- Upper bearing of the shaft that turns an exhaust valve; it also seals the shaft against the gas.
- Heights are from the bore's centre. The iron housing has an 18.0 mm bore, open at a flat pad at 80 mm.
- The shaft's journal is 13.8 mm. Its 17.5 mm shoulder must stop at 48 mm, where a spring holds it up against the bushing with about 50 N.
- A 4 mm oil hole meets the housing bore from one side at 75 mm.
- A plate with a 16 mm hole is screwed onto the pad afterwards.
- Load: 1.6 kN sideways, with 75 degrees of turn at each brake application.
- Hot exhaust below, road salt outside, oil only at service.
- 1,500 a year.

The bushing has to fill the bore from the shoulder to the pad, so it is 32 mm long. On a 13.8 mm journal, 1.6 kN is then only 3.6 MPa. I turn it from 420 stainless, then harden and grind it: it resists rust and wear and grows much like the iron.

The bore is 14 mm, 0.2 mm over the shaft. The outside is 18.06 mm for a press fit, which closes the bore by about 0.04 mm and leaves the shaft about 0.16 mm of play. A 17.4 mm pilot at the lower end guides it into the housing before the fit bites. That end is also the sealing face for the shoulder. The plate overlaps the top edge and keeps the bushing down.

A groove 3 mm wide and 0.5 mm deep runs round the outside at the oil hole's height, and a 2.5 mm hole leads from it to the journal. Oil gets through however the bushing is turned when pressed.

The part in CadQuery (millimetres):

```python
"""Upper bushing. Pressed flush with the pad, and kept down by the plate; the shaft's shoulder, sprung against its lower end, seals under the oil hole.

Z = 0 is its lower end, 48 mm above the centre of the exhaust bore.
"""

import cadquery as cq

PAD_Z = 80
OIL_Z = 75
SHOULDER_Z = 48
BUSH_ID = 14
BUSH_OD = 18
BUSH_L = 20
REAM_SHORT = 0.6
UPPER_L, OIL_GROOVE_W, OIL_GROOVE_H = PAD_Z - SHOULDER_Z, 3, 0.5
TIGHT = 0.06


def turned(points):
    """The solid of a half section (radius, z) about Z."""
    return cq.Workplane("XZ").polyline(points).close().revolve(360, (0, 0), (0, 1))


def ring(outer, inner, length):
    return cq.Workplane("XY").circle(outer / 2).circle(inner / 2).extrude(length)


def sleeve(outer, length):
    """The outside of a bush that is pressed into a hole of that size, lead-in first."""
    return [(outer / 2 - 0.3, 0), ((outer + TIGHT) / 2, 1), ((outer + TIGHT) / 2, length)]


def bushing(length):
    """The outside of a shaft bushing; its pilot enters the housing before the fit bites."""
    lead, *seat = sleeve(BUSH_OD, length - REAM_SHORT)
    return [lead, *[(r, z + REAM_SHORT) for r, z in (lead, *seat)]]


def make_bushing(length=BUSH_L):  # hardened stainless steel, which resists rust and scale and grows like the iron
    return turned([(BUSH_ID / 2, 0), *bushing(length), (BUSH_ID / 2, length)])


oil_groove = ring(BUSH_OD + 1, BUSH_OD - 2 * OIL_GROOVE_H, OIL_GROOVE_W).translate(
    (0, 0, OIL_Z - SHOULDER_Z - OIL_GROOVE_W / 2)
)
oil_way = (
    cq.Workplane("XZ", origin=(0, -BUSH_OD / 2, OIL_Z - SHOULDER_Z))
    .circle(OIL_GROOVE_W / 2 - 0.25)
    .extrude(-BUSH_OD / 2)
)

result = make_bushing(UPPER_L).cut(oil_groove).cut(oil_way)
```
